- Closes a toy truck's chassis and carries its bodies. 100,000 a year; indoor play.
- Datum: floor, midway between axles; y rearward, z up.
- Tub: rim z 25.5, 58 wide, y −77.5 to 73.5, corners cut. Four 2.2 mm screws rise to z 46 at x ±17, y −70.3 and 66.3, from posts ending at z 39, with sockets 5.2 mm wide and 1 mm deep in their tops.
- Axles at z 25.5: 17.3 mm sleeves at y −44, 14.9 mm stubs at y 44.
- Hold down: stub feet (x ±20.5, top z 35.5), switch (−16.2, −5.5, top z 19.4), battery socket (13.7, 44.9, top z 37), gear cases (x ±13.4 to 25, y −65 to −23, top z 50.4).
- Toy screws, 8 × 3 mm thread, 14 long: interior, vertical at y −42, resting at z 57, flange at z 60.2, with 3.1 mm holes at (±20, −36); bumper, horizontal at z 45, flange at y −84, through the cab's front wall, whose inside is at y −79.2.
- Cab and deck bosses, 12 mm, end at z 43.7, y −6.7 and 32.5; screws rise through tub wells that end at z 42.1. Deck floor z 55.2, holes 3.15 mm at (±16, 53.5).
- Lifting the truck puts 4.2 N on one screw.

The cover must clamp loose parts inside and give the bodies firm seats outside, so nearly every feature hangs from or stands on one flat roof at z 54. I mould it in ABS with 1.5 mm walls and 1° of draft.

Ribs reach down to 0.15 mm above the stub feet and gear cases, and to 0.3 mm above the switch. Closing four screws then holds all of these, with no clips.

Cab and deck drop into round sockets 12.6 mm wide. Their 1.6 mm floors lie on the tub's wells, so each large screw clamps both halves of the chassis as well. Two 3 mm pegs stop the deck turning.

The interior's thread is a single 340° flight, which blades release by a straight pull. The bumper's thread lies across the draw, so it becomes two opposed flights of 124°; blades from above and below form their backs, and one slide forms the bore. The small side steps are hollowed from below to keep their walls thin. Pockets that stopped at y ±11.3 would leave up to 4.2 mm of solid ABS at the steps' ends, which would sink. So the end pockets run on to y ±14, with their outer corners cut like the step's, and leave 1.5 mm round each end.

The model, in CadQuery:

```python
"""Chassis cover."""

import math
import cadquery as cq

WALL = 1.6
DRAFT = 1.0
FINE = 0.6  # draft of ribs, bosses and bores
SHUT = 3.2  # draft of edges along which steel shuts on steel
ROOT = 0.8  # radius of inside corners
SIDES = (1, -1)  # left, right
THREAD_D, THREAD_PITCH, THREAD_DEPTH = 8, 3, 1.1
GROOVE_W, FLANK, GROOVE_AT = 1.2, 30, (40, 0.4)  # width at the root, angle; where it starts, by angle and height over the tip
SCREW_L = 14
GRIP = 3.2
CLEAR_D = 9.9  # hole for the shoulder
BOSS_D, NUT_D, NUT_DEPTH = 12, 8.5, 14.6  # boss and bore round the thread
FLIGHT_TIP, FLIGHT_PLAY, FLIGHT_LEAD, WINDOW_D = 6.2, 0.25, 18, 8.7  # the play lies on the idle flank; each flight runs out over its lead angle
FULL_TURN = (-30, 310)
OPPOSED_ARC = 124
NOSE_FLIGHT = 450
DRAG_AT, DRAG_LAND, DRAG_RAMP, DRAG_BITE = 32, 28, 11, 0.01  # angles from the flight's end, of its top and of each ramp; how far it presses in
PILOT_D = 1.75
TAP_BOSS = 4.5
AXLE_Y, AXLE_Z = 44, 25.5
STUB_D = 14.9
FOOT_X = 19.5
FOOT_T = 2
FOOT_H = 20
FRONT, REAR = (-AXLE_Y, AXLE_Z), (AXLE_Y, AXLE_Z)
CASE_X = 13.4
LID_X = 25.1
BEARING_D = 17.3
BEARING_PLAY = 0.25
CASE_TOP = 50.4
TUB_WALL = 1.5
COVER_Z = 54
CHASSIS_X, CHASSIS_FRONT, CHASSIS_REAR = 29, -77.5, 73.5
CHASSIS_PLAN = [(20.5, CHASSIS_FRONT, 3), (CHASSIS_X, -69, 3), (CHASSIS_X, 69.5, 3), (25, CHASSIS_REAR, 3)]
STEP_PLAN, STEP_Z = [(CHASSIS_X - 1, -15.5), (32, -15.5, 2), (34.8, -12, 2), (34.8, 12, 2), (32, 15.5, 2), (CHASSIS_X - 1, 15.5)], 35
STEP_BANDS, BAND_L, BAND_H = (-7.7, 7.7), 6.2, 0.7
COVER_CHAMFER, COVER_SLOPE = 2.8, 8
CORNER_SCREWS, CORNER_Z = [(s * 17, y) for y in (-70.3, 66.3) for s in SIDES], 39
CAB_WELL_Y, DECK_WELL_Y, WELL_Z = -6.7, 32.5, 40.5
PLUG_Z = WELL_Z + GRIP  # where the bosses of cab and deck sit down
DECK_PEGS, PEG_D = [(s * 16, 53.5) for s in SIDES], 3
SEAT_SCREW_Y, SEAT_BOSS_Z = -42, 57
SEAT_PEGS = [(s * 20, -36) for s in SIDES]  # they keep the interior square while its screw is driven
BAY_X = 17.8
POCKET_X = 9.6
SWITCH_AT, SWITCH_Z = (-16.2, -5.5), 13
SWITCH_W = 6.7
SWITCH_H = 6.4
PLUG_AT = ((POCKET_X + BAY_X) / 2, 44.9)
PLUG_FOOT, PLUG_L, PLUG_IN, SOCKET_L = 15, 14, 8, 16
SOCKET_TOP = PLUG_FOOT + PLUG_L - PLUG_IN + SOCKET_L
NOSE_Z = 45
NOSE_Y = -82
NOSE_H = 1.8
NOSE_BOSS_Y = -79
DECK_FLOOR = 55.2


def mirrored(half):
    """The corners of an outline that is symmetric about u = 0, from those of one half."""
    return [*half, *((-c[0], *c[1:]) for c in reversed(half) if c[0])]


def outline(corners, inset=0.0):
    """A closed wire through corners (u, v) or (u, v, radius), moved inward by inset."""
    area = sum(a[0] * b[1] - b[0] * a[1] for a, b in zip(corners, [*corners[1:], corners[0]]))
    corners = list(corners if area > 0 else reversed(corners))
    spots, runs = [cq.Vector(c[0], c[1], 0) for c in corners], []
    for k, corner in enumerate(corners):
        come = (spots[k] - spots[k - 1]).normalized()
        go = (spots[(k + 1) % len(spots)] - spots[k]).normalized()
        turn = math.atan2(come.cross(go).z, come.dot(go))
        inward = cq.Vector(-(come + go).y, (come + go).x, 0).normalized()
        at, hand = spots[k] + inward * (inset / math.cos(turn / 2)), math.copysign(1, turn)
        radius = max(corner[2] - hand * inset, 0.5) if len(corner) > 2 and corner[2] else 0
        reach = radius * abs(math.tan(turn / 2))
        if radius:
            middle = at + inward * (hand * radius * (1 / math.cos(turn / 2) - 1))
            runs.append([at - come * reach, middle, at + go * reach])
        else:
            runs.append([at])
    edges = []
    for run, following in zip(runs, [*runs[1:], runs[0]]):
        if len(run) > 1:
            edges.append(cq.Edge.makeThreePointArc(*run))
        edges.append(cq.Edge.makeLine(run[-1], following[0]))
    return cq.Wire.assembleEdges(edges)


def rect(u0, u1, v0, v1, r=0):
    return outline([(u0, v0, r), (u1, v0, r), (u1, v1, r), (u0, v1, r)])


def patch(at, width, height, r=0):
    return rect(at[0] - width / 2, at[0] + width / 2, at[1] - height / 2, at[1] + height / 2, r)


def disc(d, at=(0, 0)):
    return cq.Wire.makeCircle(d / 2, cq.Vector(at[0], at[1], 0), cq.Vector(0, 0, 1))


def polar(radius, angle):
    return radius * math.cos(math.radians(angle)), radius * math.sin(math.radians(angle))


def fan(start, end, inner, outer, lead=0):
    """A piece of a ring between two angles and two diameters; its inner edge ends sooner by the lead."""
    last = end - lead
    return (
        cq.Workplane()
        .moveTo(*polar(outer / 2, start))
        .threePointArc(polar(outer / 2, (start + end) / 2), polar(outer / 2, end))
        .lineTo(*polar(inner / 2, last))
        .threePointArc(polar(inner / 2, (start + last) / 2), polar(inner / 2, start))
        .close()
        .val()
    )


def seated(location, feature):
    """A feature moved to its seat."""
    return cq.Workplane(obj=feature.val().moved(location))


def prism(axis, start, end, wire, draft=0.0):
    """A wire drawn along an axis ("x": u, v are y, z; "y": x, z; "z": x, y), narrowing by the draft on its way."""
    plane = {
        "x": cq.Plane((start, 0, 0), (0, 1, 0), (1, 0, 0)),
        "y": cq.Plane((0, start, 0), (1, 0, 0), (0, -1, 0)),
        "z": cq.Plane((0, 0, start), (1, 0, 0), (0, 0, 1)),
    }[axis]
    height = start - end if axis == "y" else end - start
    solid = cq.Solid.extrudeLinear(cq.Face.makeFromWires(wire), cq.Vector(0, 0, height), draft)
    return seated(plane.location, cq.Workplane(obj=solid))


def both(feature):
    """A left-hand feature with its mirror image."""
    return feature.mirror("YZ", union=True)


def rooted(feature, level, radius=ROOT):
    """A rib, wall or boss that stands on a level face, with its root rounded. It starts inside that face."""
    box = feature.val().BoundingBox()
    way = 1 if box.center.z > level else -1
    ground = rect(box.xmin - 3, box.xmax + 3, box.ymin - 3, box.ymax + 3)
    whole = feature.union(prism("z", level - way * 0.06, level - way, ground))
    feet = [e for f in whole.faces().vals() for w in f.innerWires() for e in w.Edges() if abs(e.Center().z - level) < 0.1]
    return whole.newObject(feet).fillet(radius).cut(prism("z", level - way * 0.03, level - way * 2, ground))


def boss(axis, start, end, d, at):
    """A round boss of diameter d at its tip."""
    return prism(axis, start, end, disc(d + 2 * abs(end - start) * math.tan(math.radians(FINE)), at), FINE)


def bore(start, end, d, at, lead=0.4):
    """A hole of mean diameter d, with a lead-in at its mouth."""
    mouth, top = start + math.copysign(lead, end - start), d + abs(end - start) * math.tan(math.radians(FINE))
    return prism("z", start, end, disc(top, at), FINE).union(prism("z", start, mouth, disc(top + 2 * lead - 0.1, at), 45))


def half_groove(r):
    """Half the width of the screw's groove at a radius."""
    return GROOVE_W / 2 + (r - THREAD_D / 2 + THREAD_DEPTH) * math.tan(math.radians(FLANK))


def helical(inner, outer, arc, play=0.0):
    """The section of the screw's groove between two radii, swept along the thread."""
    section = [(inner, -half_groove(inner)), (outer, -half_groove(outer)), (outer, half_groove(outer) - play), (inner, half_groove(inner) - play)]
    helix = cq.Wire.makeHelix(THREAD_PITCH, THREAD_PITCH * arc / 360, THREAD_D / 2)
    return cq.Workplane("XZ").polyline(section).close().sweep(helix, isFrenet=True, transition="transformed")


def groove_z(angle):
    return GROOVE_AT[1] - SCREW_L + THREAD_PITCH * (1 + (angle - GROOVE_AT[0]) / 360)


def groove_at(angle):
    return cq.Location((0, 0, groove_z(angle)), (0, 0, 1), angle)


def flight(start, end):
    """A length of inside thread."""
    run = seated(groove_at(start - 5), helical(FLIGHT_TIP / 2 - 0.1, WINDOW_D / 2 + 0.3, end - start + 10, FLIGHT_PLAY))
    return run.intersect(prism("z", 0, -SCREW_L, fan(start, end, FLIGHT_TIP, WINDOW_D + 0.3, FLIGHT_LEAD)))


def drag(angle):
    """The friction pad on a flight's idle flank, ramped both ways."""
    inner, outer, sunk = FLIGHT_TIP / 2 + 0.08, NUT_D / 2 + 0.15, -FLIGHT_PLAY - 0.05

    def section(a, rise):
        points = [(inner, 0, 0), (outer, 0, 0), (outer, 0, half_groove(outer) + rise), (inner, 0, half_groove(inner) + rise)]
        return cq.Wire.makePolygon(points, close=True).moved(groove_at(a))

    first, last = angle - DRAG_LAND / 2, angle + DRAG_LAND / 2
    land = [section(first + DRAG_LAND * k / 4, DRAG_BITE) for k in range(5)]
    return cq.Workplane(obj=cq.Solid.makeLoft([section(first - DRAG_RAMP, sunk), *land, section(last + DRAG_RAMP, sunk)], True))


def nut_bore(mouth, end):
    return prism("z", -mouth, -end, disc(NUT_D), FINE).union(prism("z", -mouth, -mouth - 0.4, disc(NUT_D + 0.7), 45))


def window(start, end, out):
    """The other half of the mould reaches the back of the flight through this, and meets the first in steps along its crest."""
    count, top = math.ceil((end - start + 20) / 120), groove_z(end)
    blade = prism("z", -out, top, disc(WINDOW_D + 2 * (out + top) * math.tan(math.radians(FINE))), FINE)
    for k in range(count):
        angles = [start - 10 + (k + f) * (end - start + 20) / count for f in (0, 0.5, 1)]
        wedge = outline([(0, 0), *(polar(BOSS_D, a) for a in angles)])
        blade = blade.cut(prism("z", groove_z(angles[1]) - FLIGHT_PLAY / 2, 0, wedge))
    return blade


def side_blades(seat, first, end, out):
    """Across the bore, a blade reaches each of two opposed flights from the far side. They meet on a leaning plane."""
    grow, top, step = out * math.tan(math.radians(FINE)), groove_z(first) - 0.17, groove_z(first - 270) - 0.25
    half = WINDOW_D / 2 + grow

    def blade(high, low):
        return prism("x", out, 0, rect(-half, half, low - grow, high + grow), FINE).union(prism("z", high, low, disc(NUT_D)))

    nearer = seated(cq.Location((0, 0, step), (0, 1, 0), SHUT), prism("z", 0, 20, disc(4 * out)))
    turn = seat * cq.Location((0, 0, 0), (0, 0, 1), first - 180)
    opposite = seated(cq.Location((0, 0, 0), (0, 0, 1), 180), blade(step + 1, -end))
    return seated(turn, blade(top, step - 1).intersect(nearer)), seated(turn, opposite.cut(nearer))


INTERIOR_SEAT = cq.Location((0, SEAT_SCREW_Y, SEAT_BOSS_Z + GRIP))
NOSE_SEAT_Y = NOSE_Y - NOSE_H - 0.2
NOSE_SEAT = cq.Plane((0, NOSE_SEAT_Y, NOSE_Z), (0, 0, -1), (0, -1, 0)).location * cq.Location((0, 0, 0), (0, 0, 1), -NOSE_FLIGHT)


def cover_form(inset):
    x, low = CHASSIS_X - 0.5, COVER_Z - COVER_CHAMFER
    across = mirrored([(x + 6, 0), (x + 6, low - 6), (x - COVER_CHAMFER, COVER_Z)])
    along = [(-90, 0), (CHASSIS_REAR + 6, 0), (CHASSIS_REAR + 6, COVER_Z - COVER_SLOPE - 6), (CHASSIS_REAR - COVER_SLOPE - 2, COVER_Z + 2), (-90, COVER_Z + 2)]
    return (
        prism("z", AXLE_Z, COVER_Z + 1, outline(mirrored(CHASSIS_PLAN), inset), DRAFT)
        .intersect(prism("y", -200, 200, outline(across, inset)))
        .intersect(prism("x", -200, 200, outline(along, inset)))
        .edges()
        .filter(lambda e: e.BoundingBox().zmin > AXLE_Z + 1)
        .fillet(ROOT + (TUB_WALL - inset) / 2)
    )


wells, seat, nose = [(0, CAB_WELL_Y), (0, DECK_WELL_Y)], (0, SEAT_SCREW_Y), (0, NOSE_Z)
ceiling, tip = COVER_Z - TUB_WALL, NOSE_SEAT_Y + SCREW_L
mid_wall = cover_form(TUB_WALL / 2)

# Shell with its steps, rounded where they meet the side walls
cover = (
    cover_form(0)
    .union(both(prism("z", AXLE_Z, STEP_Z, outline(STEP_PLAN), DRAFT)))
    .edges()
    .filter(
        lambda e: 0 < CHASSIS_X - abs(e.Center().x) < 0.3
        and abs(e.Center().y) < 16
        and AXLE_Z + 1 < e.Center().z < STEP_Z + 0.1
    )
    .fillet(0.6)
)
for y in STEP_BANDS:
    band = rect(CHASSIS_X - 1, STEP_PLAN[2][0] + BAND_H, y - BAND_L / 2, y + BAND_L / 2)
    cover = cover.union(both(prism("z", AXLE_Z, STEP_Z + BAND_H, band, DRAFT)))
cover = (
    cover.edges("|Y")
    .filter(lambda e: abs(e.Center().z - STEP_Z - BAND_H) < 0.01 and 0 < CHASSIS_X - abs(e.Center().x) < 0.5)
    .fillet(0.6)
    .cut(cover_form(TUB_WALL))
)

# Three pockets hollow each step from below; the end ones follow its cut corners, so that no thick ABS is left to sink
end_pocket = [(CHASSIS_X + 0.1, 4.7, 0.8), (33.3, 4.7, 0.8), (33.3, 11.5, 0.8), (31.3, 14, 0.8), (CHASSIS_X + 0.1, 14, 0.8)]
for plan in (rect(CHASSIS_X + 0.1, 33.3, -3.3, 3.3, 0.8), *(outline([(u, s * v, r) for u, v, r in end_pocket]) for s in SIDES)):
    cover = cover.cut(both(prism("z", AXLE_Z, STEP_Z - TUB_WALL, plan, DRAFT).faces(">Z").edges().fillet(0.4)))

# Notches in the side walls, for the front axles' sleeves and the rear stubs
cover = cover.cut(both(prism("x", LID_X, CHASSIS_X + 2, disc(BEARING_D + BEARING_PLAY, FRONT))))
cover = cover.cut(both(prism("x", FOOT_X + FOOT_T / 2, CHASSIS_X + 2, disc(STUB_D + 0.2, REAR))))

# Inside
for at in wells:
    cover = cover.union(rooted(boss("z", ceiling + 0.3, WELL_Z + WALL, BOSS_D + 3.2, at), ceiling))
for at in CORNER_SCREWS:
    pillar = rooted(prism("z", ceiling + 0.3, CORNER_Z - 1, disc(TAP_BOSS + 0.35, at), FINE), ceiling)
    cover = cover.union(pillar.intersect(mid_wall))
cover = cover.union(rooted(boss("z", ceiling + 0.3, SEAT_BOSS_Z - 12.6, BOSS_D - 0.6, seat), ceiling))
saddle = prism(
    "y", CHASSIS_FRONT + 1.2, -60, outline(mirrored([(BOSS_D / 2 - 0.1, NOSE_Z - BOSS_D / 2, 5.7), (BOSS_D / 2 + 0.15, ceiling + 0.3)]))
).intersect(prism("z", COVER_Z, 30, rect(-10, 10, -90, tip - 0.05), FINE))
cover = cover.union(rooted(saddle, ceiling).intersect(mid_wall))
# keeps the battery's socket down in its pocket
cover = cover.union(rooted(prism("z", ceiling + 0.3, SOCKET_TOP + 0.4, patch((PLUG_AT[0], PLUG_AT[1] + 1.35), 3, 1.4), FINE), ceiling))
for s in SIDES:
    cover = cover.union(both(prism("z", ceiling + 0.3, CASE_TOP + 0.15, patch((19, -AXLE_Y + s * 13), 10, 1.2))))
    rib = prism("z", ceiling + 0.3, CASE_TOP - 4, patch((CASE_X - 1.7, -AXLE_Y + s * 8), 3.1, 1.5), DRAFT)
    cover = cover.union(both(rooted(rib, ceiling)))

# Ribs that hold down the feet of the rear stubs, and the switch
for y in (AXLE_Y - 5, AXLE_Y + 5):
    rib = prism("z", ceiling + 0.3, AXLE_Z + FOOT_H / 2 + 0.15, rect(FOOT_X - 0.5, FOOT_X + 3.5, y - 0.9, y + 0.9, 0.7), FINE)
    cover = cover.union(both(rooted(rib, ceiling)))
x, y = SWITCH_AT[0] - SWITCH_W / 2 + 0.7, SWITCH_AT[1]
tee = mirrored([(4.5, 1.1, 0.7), (4.5, -1.2, 0.7), (1.15, -1.2, 1), (1.15, -5, 0.7)])
rib = prism("z", ceiling + 0.3, SWITCH_Z + SWITCH_H + 0.3, outline([(x + v, y + u, r) for u, v, r in tee]), FINE)
cover = cover.union(rooted(rib, ceiling))

# Outside: sockets for cab and deck, bosses for the interior and the bumper
cover = cover.union(boss("z", COVER_Z - 0.3, DECK_FLOOR, BOSS_D + 3.6, wells[1]))
for at in (*DECK_PEGS, *((x, 13.5) for x, _ in DECK_PEGS)):
    cover = cover.union(boss("z", COVER_Z - 0.3, DECK_FLOOR, 6, at))
for at in DECK_PEGS:
    cover = cover.union(prism("z", DECK_FLOOR, DECK_FLOOR + 2.6, disc(PEG_D, at), 4))
cover = cover.union(rooted(boss("z", COVER_Z - 0.3, SEAT_BOSS_Z, BOSS_D, seat), COVER_Z))
for at in SEAT_PEGS:
    cover = cover.union(prism("z", COVER_Z - 0.3, SEAT_BOSS_Z, disc(PEG_D, at), DRAFT).faces(">Z").edges().fillet(0.7))
cover = cover.union(boss("y", CHASSIS_FRONT + 1.2, NOSE_BOSS_Y, BOSS_D - 0.4, nose))

# Recess over the bumper screw's thread
cover = cover.cut(prism("z", COVER_Z + 1, NOSE_Z + THREAD_D / 2 + WALL, rect(-4.8, 4.8, -90, tip - 1.7, 1), 2))

# Wells and screw holes
for at in wells:
    cover = cover.cut(prism("z", DECK_FLOOR + 0.1, PLUG_Z, disc(BOSS_D + 0.6, at), FINE))
    cover = cover.cut(prism("z", PLUG_Z + 1, WELL_Z, disc(CLEAR_D, at)))
for at in CORNER_SCREWS:
    cover = cover.cut(bore(CORNER_Z - 1, CORNER_Z + 8, PILOT_D, at, lead=0.3))

# The bumper's inside thread: two opposed flights, each with a window across from it
near_blade, far_blade = side_blades(NOSE_SEAT, NOSE_FLIGHT, SCREW_L, BOSS_D)
cover = cover.cut(seated(NOSE_SEAT, nut_bore(NOSE_BOSS_Y - NOSE_SEAT_Y, SCREW_L))).cut(near_blade).cut(far_blade)
for angle, other in ((NOSE_FLIGHT, far_blade), (NOSE_FLIGHT - 540, near_blade)):
    cover = cover.union(seated(NOSE_SEAT, flight(angle - OPPOSED_ARC / 2, angle + OPPOSED_ARC / 2)).cut(other))
cover = cover.union(seated(NOSE_SEAT, drag(NOSE_FLIGHT - 540)))

# The interior's inside thread: one full turn
cover = (
    cover.cut(seated(INTERIOR_SEAT, nut_bore(GRIP, NUT_DEPTH)))
    .cut(seated(INTERIOR_SEAT, window(*FULL_TURN, NUT_DEPTH + 2)))
    .union(seated(INTERIOR_SEAT, flight(*FULL_TURN)))
    .union(seated(INTERIOR_SEAT, drag(FULL_TURN[0] + DRAG_AT)))
)

result = cover
```
